- Purpose: to close the round mouth in a robot's lower arm, and to carry the fitting through which the cables enter it.
- Datum: the machined face round the mouth, and the mouth's axis.
- Face: 245 outside, 208 inside, with six M6 threads on a 228 circle. A gasket, 0.8 thick when squeezed, lies on it.
- Fitting: M50x1.5 on the axis, with 12 of thread and a lock nut inside, 60 across flats.
- Cables: they come in along the axis, leave the thread's end, and turn square into the arm, where the bundle's middle lies 32 below the face. The thickest is 13 and may not bend tighter than three diameters.
- Load: the conduit outside tugs and swivels as the arm swings.
- Splashes, dust, knocks.
- Yearly need: 500.

Bend room decides the shape. The thickest cable needs a 39 mm radius. Under a flat 2 mm lid on its gasket, the thread would end 9 mm below the face and leave only 23 mm for the turn. The cover is therefore domed by 22 mm, which gives 45 mm.

A round dome in sheet can be spun over a simple former, which suits 500 a year better than a pair of drawing dies. The material is DC01, 2 mm thick, which forms easily; white powder coating protects it.

The middle is flat for 77 mm inside, so the lock nut, 69 mm over its corners, lies fully on it. Its hole is 50.4 mm. From there a cone slopes at 19° to the mouth's edge, with rounded bends that the sheet can follow.

The rim is flat out to 246 mm and presses the gasket over nearly the whole face. Six 6.6 mm holes on the 228 mm circle leave the screw heads about 4 mm clear of the cone's foot.

The model, in build123d:

```python
"""Shoulder cover. The inside of its top lies on z = 0 and z runs into the arm, whose machined face is at z = 22.8."""

import math
from dataclasses import dataclass
from build123d import *

DOWN = (0, 0, -1)
FAR = (0, 1, 0)
REAR = (1, 0, 0)
STOCK = 3  # on the machined faces of castings
CENTRE = ((0, 0),)
GAUGE = (6, 5)  # width and depth of the zero notches
SQUEEZED = 0.8
METRIC = {3: (0.5, 3.4, 5.5, 2.5), 4: (0.7, 4.5, 7, 3), 5: (0.8, 5.5, 8.5, 4), 6: (1, 6.6, 10, 5), 8: (1.25, 9, 13, 6),
          10: (1.5, 11, 16, 8), 12: (1.75, 13.5, 18, 10), 16: (2, 17.5, 24, 14)}
TAP_DRILL = {3: 2.5, 4: 3.3, 5: 4.2, 6: 5, 8: 6.8, 10: 8.5, 12: 10.2, 16: 14}
POINT = 140


def looking(way, x=0, y=0, z=0, across=None):
    """A plane through x, y, z that looks that way."""
    return Plane((x, y, z), x_dir=across or ((0, way[0], 0) if way[0] else REAR), z_dir=way)


def flipped(plane):
    return Plane(plane.origin, x_dir=plane.x_dir, z_dir=-plane.z_dir)


def polar(radius, angle):
    return radius * math.cos(math.radians(angle)), radius * math.sin(math.radians(angle))


def circle_of(count, pcd, start=0):
    return tuple(polar(pcd / 2, start + 360 * k / count) for k in range(count))


def corners(wide, high):
    return tuple((a * wide / 2, b * high / 2) for a, b in ((1, 1), (-1, 1), (-1, -1), (1, -1)))


def outline(*points):
    """A face through (u, v) corners; a third number rounds that corner."""
    shape = Face(Wire.make_polygon([p[:2] for p in points]))
    for u, v, radius in (p for p in points if len(p) == 3):
        shape = shape.fillet_2d(radius, [min(shape.vertices(), key=lambda c: math.hypot(c.X - u, c.Y - v))])
    return shape


def disc(d, u=0, v=0):
    return Face(Wire.make_circle(d / 2, Plane((u, v, 0))))


def panel(wide, high, radius=0, u=0, v=0):
    return outline(*[(u + a, v + b, radius) if radius else (u + a, v + b) for a, b in corners(wide, high)])


def turned(plane, *profile, mode=Mode.ADD):
    """Revolves (radius, z) corners about a plane's axis."""
    section = Plane(plane.origin, x_dir=plane.x_dir, z_dir=-plane.y_dir) * outline(*profile)
    return revolve(section, Axis(plane.origin, plane.z_dir), mode=mode)


def bores(plane, spots, *profile):
    """A revolved profile at each spot."""
    tool = Solid.revolve(Plane.XZ * outline(*profile), 360, Axis.Z)
    return [tool.moved(plane.location * Pos(*spot)) for spot in spots]


@dataclass(frozen=True)
class Facing:
    """A machined face. Its plane looks at the tool; size is a diameter, or a width and height."""
    name: str
    plane: Plane
    size: object
    spots: tuple = CENTRE
    hollow: float = 0  # diameter within which there is nothing to cut
    stock: float = STOCK

    def cuts(self):
        shapes = [panel(*self.size, 0, u, v) if isinstance(self.size, tuple) else disc(self.size, u, v) for u, v in self.spots]
        return [Solid.extrude(self.plane * shape, self.plane.z_dir * (self.stock + 1)) for shape in shapes]


@dataclass(frozen=True)
class Seat:
    """A round bore with a flat floor and a lead-in, opened from its cored diameter."""
    name: str
    plane: Plane
    d: float
    depth: float
    cored: float = 0
    lead: float = 1
    spots: tuple = CENTRE
    above: float = 0  # how far the wall is cleaned over the plane
    fit: bool = None  # whether it needs a finish pass; as a rule, if it has a lead-in

    def cuts(self):
        r = self.d / 2
        mouth = [(r, -self.lead), (r + self.lead, 0), (0, 0)] if self.lead else [(r, self.above), (0, self.above)]
        return bores(self.plane, self.spots, (0, -self.depth), (r, -self.depth), *mouth)


@dataclass(frozen=True)
class Holes:
    """Drilled, tapped, reamed or flat-bottomed holes."""
    name: str
    plane: Plane
    spots: tuple
    d: float
    depth: float
    kind: str = "drill"
    through: bool = False
    fine: float = 0  # pitch of a fine thread
    above: float = 0  # metal over the plane
    passage: float = 0  # depth of the drilling, where it runs on past the thread
    angle: float = POINT

    @property
    def pitch(self):
        return self.fine or METRIC[self.d][0]

    @property
    def drill(self):
        if self.kind == "tap":
            return self.d - self.fine if self.fine else TAP_DRILL[self.d]
        return round(self.d - 0.2, 1) if self.kind == "ream" else self.d

    @property
    def drilled(self):
        """Depth of the drill's full diameter."""
        if self.through:
            return self.depth + (2 if self.kind == "ream" else 0.5)
        return self.passage or self.depth + (3 * self.pitch if self.kind == "tap" else 2 if self.kind == "ream" else 0)

    @property
    def point(self):
        return 0 if self.kind == "flat" else self.drill / 2 / math.tan(math.radians(self.angle / 2))

    def cuts(self):
        r, core = self.d / 2, self.drill / 2
        if self.through or r == core:
            wall = [(r, -self.drilled)]
        else:
            wall = [(core, -self.drilled), (core, -self.depth), (r, -self.depth)]
        return bores(self.plane, self.spots, (0, -self.drilled - self.point), *wall, (r, self.above), (0, self.above))

    def threads(self):
        ends = [[list(self.plane.from_local_coords((*s, z))) for z in (0, -self.depth)] for s in self.spots]
        return [{"male": False, "d": self.d, "pitch": self.pitch, "from": a, "to": b} for a, b in ends]


@dataclass(frozen=True)
class Notch:
    """A zero notch; it runs out of the piece along its plane's x. A gauge key enters the two notches of an axis only at its zero."""
    name: str
    plane: Plane
    length: float
    spots: tuple = CENTRE

    def cuts(self):
        wide, deep = GAUGE
        slot = outline((0, -wide / 2, wide / 2 - 0.4), (self.length, -wide / 2), (self.length, wide / 2), (0, wide / 2, wide / 2 - 0.4))
        return [Solid.extrude(self.plane.offset(-deep) * slot, self.plane.z_dir * (deep + 1))]


@dataclass(frozen=True)
class Screws:
    """A set of socket screws. The plane lies under their heads; grip is what they clamp."""
    name: str
    size: int
    length: int
    plane: Plane
    spots: tuple
    grip: float

    def on(self, plane):
        return Screws(self.name, self.size, self.length, plane, self.spots, self.grip)

    def clear(self, thick=None, above=0):
        return Holes(self.name, self.plane, self.spots, METRIC[self.size][1], thick or self.grip, through=True, above=above)

    def clear_from_behind(self):
        return Holes(self.name, flipped(self.plane.offset(-self.grip)), tuple((u, -v) for u, v in self.spots), METRIC[self.size][1], self.grip, through=True)

    def sunk(self, deep):
        return Holes(self.name + " counterbores", self.plane.offset(deep), self.spots, math.ceil(METRIC[self.size][2] + 1), deep, "flat")

    def tapped(self, through=0):
        deep = through or math.ceil(self.length - self.grip + 1.6 * METRIC[self.size][0])
        return Holes(self.name, self.plane.offset(-self.grip), self.spots, self.size, deep, "tap", through=bool(through))

    def places(self, link=Location()):
        return [link * self.plane.location * Pos(*spot) for spot in self.spots]


def machine(features):
    """Takes faces, seats, holes and notches off the part that is being built."""
    for kind in (Facing, Seat, Holes, Notch):
        if cuts := [cut for feature in features if isinstance(feature, kind) for cut in feature.cuts()]:
            add(cuts, mode=Mode.SUBTRACT)


GLAND = (50, 1.5, 12, 37)
GLAND_HOLE = GLAND[0] + 0.4
CAP_2 = (250, 300)
MOUTH_2 = 208
CAP_SHEET, CAP_RISE, CAP_TOP = 2, 22, 80  # the covers are domed, so that the harness has room to bend under them
CAP_GRIP = SQUEEZED + CAP_SHEET
CAP_2_SCREWS = Screws("shoulder cover screws", 6, 10, looking(FAR, y=CAP_2[1] + CAP_GRIP), circle_of(6, 228), CAP_GRIP)
XY = Plane.XY


def cap_profile(cap, mouth):
    """The inside of a domed cover, from the middle of its top out to its rim, with the radii of its corners."""
    return (GLAND_HOLE / 2, 0), (CAP_TOP / 2, 0, 4 * CAP_SHEET), (mouth / 2, CAP_RISE, 4 * CAP_SHEET), (cap[0] / 2 - 2, CAP_RISE)


def cap_holes(screws):
    return screws.on(looking(DOWN, z=CAP_RISE - CAP_SHEET)).clear(CAP_SHEET)


cap = CAP_2
mouth = MOUTH_2
screws = CAP_2_SCREWS

hole, (top, _, knee), (foot, _, toe), rim = cap_profile(cap, mouth)
shift = CAP_SHEET * math.tan(math.atan2(CAP_RISE, foot - top) / 2)
with BuildPart() as cover:
    turned(XY, *cap_profile(cap, mouth), (rim[0], CAP_RISE - CAP_SHEET), (foot + shift, CAP_RISE - CAP_SHEET, toe - CAP_SHEET), (top + shift, -CAP_SHEET, knee + CAP_SHEET), (hole[0], -CAP_SHEET))
    machine([cap_holes(screws)])

result = cover.part
```
